This hinged cover shuts the underside of a hand-wired network jack, locks to its opposite number and anchors the cable. Sizes in mm: y back from the jack's face, z outward from the cable's axis, so the other cover lies at negative z.

- Hinge seats: 2.4 wide at y 14.9, z 8.2, in lugs from x 6.1 to 7.2 each side; 40 N a pin. The lugs rise to z 10.2 from a block 14.5 high, which ends at y 18.2.
- Housing: a pad on each side, from x 7.25 to 8.4, is 11.8 high and ends at y 13.4. From there a tab of the same thickness, 6.4 high, runs back to y 14.2 and narrows to 4.6 at its end, y 15.3. The cover's side walls must clear both.
- Wire cap: 14.5 × 15.4, back at y 25.8 when seated, rear edges of radius 1.2; to be driven forward with 80 N.
- The other cover's barbs reach in to x ±6.75, from y 28.15, with catch faces at z −7.25. Its side walls' inner faces are at x ±7.35, and its half of the cable collar ends at y 35.2. The lock must open and close repeatedly.
- Cable jacket 5 to 7, held by a 2.5 wide cable tie.
- Jack at most 19 wide, ending before y 43.
- V-0, indoors; 1,000,000 a year.

The lock has to flex, so the cover is PC-ABS V0. Its mould has two plates, plus a slide from each side through the eye of the lock.

Two hoops, 1.25 thick, spring over the barbs by 0.5; their eyes end 7.4 past the seam. The strain is 1.5 × 1.25 × 0.5 / 7.4² = 1.7%, low enough to repeat. The eye is 1.9 wide.

Behind the cover a half-round saddle carries the cable. The tie lies in a seat 2.6 wide between the end of the other cover's collar and a lip, and draws the jacket onto a ridge 0.4 high. The bore is 7.2, for the largest jacket.

At the hinge, each 2.2 pin is held by the side wall and an inner stay, so that the lug's pull is shared between both ends. Two webs, 1.2 thick, meet the cap's rounded edge with a 15° ramp, which completes the push.

The part in CadQuery (millimetres):

```python
"""Lower cover."""

from math import radians, sin, tan
import cadquery as cq

DRAFT = 0.5
LEAN = tan(radians(DRAFT))
WALL, EDGE_R = 1.05, 0.3
FIT = 0.1
PLAY = 0.2
FACE_W = 14.5
LIP_Z = 8.7
PAD_R = 0.6
TAB_H, TAB_KNEE, TAB_END, TAB_END_H = 6.4, 14.2, 15.3, 4.6
PIVOT_Y, PIVOT_Z, PIN_D = 14.9, 8.2, 2.2
BLOCK_H = 14.5
BLOCK_BACK = 18.2
TOWER_END = 24.5
CAP_H = 15.4
CAP_T = 1.2
CAP_R = 1.2
CAP_BACK = TOWER_END + FIT + CAP_T
CABLE_HOLE = 7.2
COVER_X, COVER_IN, COVER_Z, COVER_R, SEAM = 8.4, 7.35, 10.6, 1.2, 0.05
COVER_FRONT, COVER_NOTCH = 13.6, 18.5
RIB_Y, RIB_PITCH, RIB_L, RIB_W, RIB_H, RIBS = 23.7, 2.35, 13.0, 0.7, 0.2, 3
STAY_X, STAY_T, STAY_LOW, STAY_TOP, STAY_END = 4.95, WALL, 7.8, 10.1, 23.0  # a stay holds each pin's inner end
PRESS_X, PRESS_T, PRESS_R, CAM_ANGLE, CAM_RISE = 4.45, 1.2, 0.3, 15, 0.4  # press webs, which end their stroke on a ramp
HOOP_X, HOOP_Y, HOOP_T, HOOP_ROOT, HOOP_TIP = 7.25, 28.9, 1.25, 4.9, 4.0  # catches
HOOP_EYE = 1.9
HOOP_BAR = 1.25
HOOP_CATCH = 7.4
HOOP_BITE = 0.5
COLLAR_BORE, COLLAR_Y, COLLAR_END = CABLE_HOLE / 2, 31.3, 35.2  # for cable of 5 to 7
TIE_W, SADDLE_LIP, SADDLE_RIDGE = 2.6, 0.6, 0.4  # seat of the cable tie
SADDLE_END = COLLAR_END + TIE_W + SADDLE_LIP
COVER_NOSE = [(TAB_END + PLAY, SEAM), (TAB_END + PLAY, (TAB_END_H + PLAY) / 2), (TAB_KNEE + FIT, TAB_H / 2 + PLAY + FIT),
              (COVER_FRONT, TAB_H / 2 + PAD_R), (COVER_FRONT + 0.1, LIP_Z), (14.9, COVER_Z)]
LOWER_TAIL = [(30.1, COVER_Z), (32.4, 8.2), (32.45, 2.3), (30.2, SEAM)]
LOWER_ROOM = [(29.6, COVER_Z - WALL), (31.3, 7.7), (31.5, -COVER_Z)]
UNDER = COVER_Z - WALL
NOTCH_X = COVER_IN + WALL * LEAN


def forward(y):
    """Workplane (x, z) at y that extrudes toward the front."""
    return cq.Workplane("XZ", origin=(0, y, 0))


def above_seam():
    """The space on the cover's side of the seam."""
    return cq.Workplane("XY", origin=(0, 0, SEAM)).rect(4 * COVER_X, 3 * COLLAR_END).extrude(COVER_Z)


def cover_prism(outline, half_width, radius=0):
    """A side outline drawn across a cover: half_width to each side at the plate, and wider by the draft toward the seam."""
    prism = cq.Workplane("YZ").polyline(outline).close().extrude(FACE_W, both=True)
    if radius:
        prism = prism.edges("|X").filter(lambda e: e.Center().z > COVER_Z / 2).fillet(radius)
    sides = (
        cq.Workplane("XY", origin=(0, 0, -COVER_Z))
        .rect(2 * (half_width + 2 * COVER_Z * LEAN), 3 * COLLAR_END)
        .extrude(2 * COVER_Z + WALL, taper=DRAFT)
    )
    return prism.intersect(sides)


def cover_room(back):
    """The inside of a cover, open toward the front."""
    return cover_prism([(0, -COVER_Z), (0, UNDER), *back], COVER_IN)


def cover_shell(tail, back):
    """What both covers share: plate, side walls, half a cable collar, pivot pins, grip ribs and press webs."""
    collar_r, face, cam = COLLAR_BORE + WALL, CAP_BACK + CAM_RISE, radians(CAM_ANGLE)
    neck = PIVOT_Z + (PIN_D - FIT) / 2
    foot = CAP_H / 2 - CAP_R - (CAP_R + CAM_RISE) / tan(cam) + (CAP_R + SEAM) / sin(cam)  # of the ramp, which is tangent to the cap's shoulder
    room = cover_room(back)

    # its front edge cams the cap home, and it is braced by the rear wall
    web = (
        cq.Workplane(cq.Plane((PRESS_X, 0, UNDER), (1, 0, 0), (0, 0, -1)))
        .rect(PRESS_T, 3 * COLLAR_END)
        .extrude(UNDER, taper=DRAFT)
    )
    press = (
        cq.Workplane("YZ", origin=(PRESS_X, 0, 0))
        .polyline([(face - (UNDER - foot) * tan(cam), UNDER), (face, foot), (face + foot * LEAN, FIT), (COLLAR_END, FIT), (COLLAR_END, UNDER)])
        .close()
        .extrude(PRESS_T, both=True)
        .edges("|X")
        .edges(cq.selectors.NearestToPointSelector((PRESS_X, face, 0)))
        .fillet(PRESS_R)
        .intersect(web)
        .intersect(room)
    )

    collar = forward(COLLAR_END).circle(collar_r).extrude(COLLAR_END - COLLAR_Y).intersect(above_seam())
    root = (  # the collar's root
        cq.Workplane("XY", origin=(0, COLLAR_Y, SEAM))
        .box(2 * collar_r + WALL, LOWER_TAIL[2][0] - COLLAR_Y, COLLAR_BORE, centered=(True, False, False))
    )
    outer = (
        cover_prism(COVER_NOSE + tail, COVER_X, COVER_R)
        .edges()
        .filter(lambda e: e.Center().z > COVER_Z / 2 and abs(e.Center().x) > COVER_IN)
        .fillet(EDGE_R)
    )
    notch = (  # the plate is cut back round the lugs
        cq.Workplane("XY", origin=(0, 0, UNDER))
        .rect(2 * NOTCH_X, 2 * COVER_NOTCH)
        .extrude(WALL)
        .edges("|Z")
        .fillet(COVER_R / 2)
    )
    shell = (
        collar.union(root)
        .union(outer)
        .cut(forward(COLLAR_END).circle(COLLAR_BORE).extrude(COLLAR_END))
        .cut(room)
        .cut(notch)
    )

    pin = (
        cq.Workplane("YZ", origin=(STAY_X, 0, 0))
        .moveTo(PIVOT_Y, PIVOT_Z)
        .circle(PIN_D / 2)
        .extrude(COVER_IN + PLAY - STAY_X)
    )
    stay = (
        cq.Workplane("YZ", origin=(STAY_X, 0, 0))
        .polyline([(PIVOT_Y, BLOCK_H / 2 + FIT), (BLOCK_BACK - FIT, STAY_LOW), (STAY_END, STAY_LOW), (STAY_END + WALL, STAY_TOP), (COVER_NOTCH, STAY_TOP),
                   (PIVOT_Y + PIN_D / 2, neck), (PIVOT_Y, neck)])
        .close()
        .extrude(STAY_T)
    )
    pivot = pin.union(stay)
    ribs = (
        cq.Workplane("XY", origin=(0, RIB_Y, COVER_Z))
        .rarray(RIB_L, RIB_PITCH, 1, RIBS)
        .slot2D(RIB_L, RIB_W)
        .extrude(RIB_H, taper=45)
    )
    return (
        shell.union(pivot)
        .union(pivot.mirror("YZ"))
        .union(ribs)
        .union(press)
        .union(press.mirror("YZ"))
    )


inner, end, slant = HOOP_X - HOOP_T, -HOOP_CATCH - HOOP_BAR, LEAN * UNDER
half = [(HOOP_TIP / 2 - HOOP_BAR / 2, end), (HOOP_TIP / 2, -HOOP_CATCH), (HOOP_ROOT / 2, SEAM), (HOOP_ROOT / 2 + slant, UNDER)]
hoop_side = (
    cq.Workplane("YZ", origin=(0, HOOP_Y, 0))
    .polyline(half + [(-y, z) for y, z in reversed(half)])
    .close()
    .moveTo(0, (SEAM - HOOP_CATCH) / 2)
    .rect(HOOP_EYE, HOOP_CATCH + SEAM)
    .extrude(COVER_X)
)
hoop_relief = (  # it clears the upper cover at the slanted seam
    cq.Workplane("YZ", origin=(HOOP_X + slant, 0, 0))
    .polyline([*LOWER_TAIL[2:], (LOWER_TAIL[2][0], SEAM)])
    .close()
    .extrude(WALL)
)
hoop = (  # springs over a barb of the upper cover
    forward(HOOP_Y)
    .polyline([(inner - 2 * slant, UNDER), (inner, end), (HOOP_X - HOOP_BITE, end), (HOOP_X, end + 2 * HOOP_BITE), (HOOP_X + slant, SEAM),
               (COVER_IN + PLAY, SEAM), (COVER_IN + PLAY, UNDER)])
    .close()
    .extrude(HOOP_ROOT, both=True)
    .intersect(hoop_side)
    .intersect(cover_room(LOWER_ROOM))
    .cut(hoop_relief)
)

# a cable tie draws the jacket onto its ridge
outer, lip, ridge = COLLAR_BORE + WALL, SADDLE_END - SADDLE_LIP, COLLAR_END + TIE_W / 2
saddle = (
    cq.Workplane("XY")
    .polyline([(COLLAR_BORE, COLLAR_END), (outer, COLLAR_END), (outer, lip), (outer + WALL / 2, lip), (outer + WALL / 2, SADDLE_END),
               (COLLAR_BORE, SADDLE_END), (COLLAR_BORE, ridge + SADDLE_LIP), (COLLAR_BORE - SADDLE_RIDGE, ridge + PLAY),
               (COLLAR_BORE - SADDLE_RIDGE, ridge - PLAY), (COLLAR_BORE, ridge - SADDLE_LIP)])
    .close()
    .revolve(360, (0, 0, 0), (0, 1, 0))
    .intersect(above_seam())
)

cover = (
    cover_shell(LOWER_TAIL, LOWER_ROOM)
    .union(hoop)
    .union(hoop.mirror("YZ"))
    .union(saddle)
)

result = cover
```
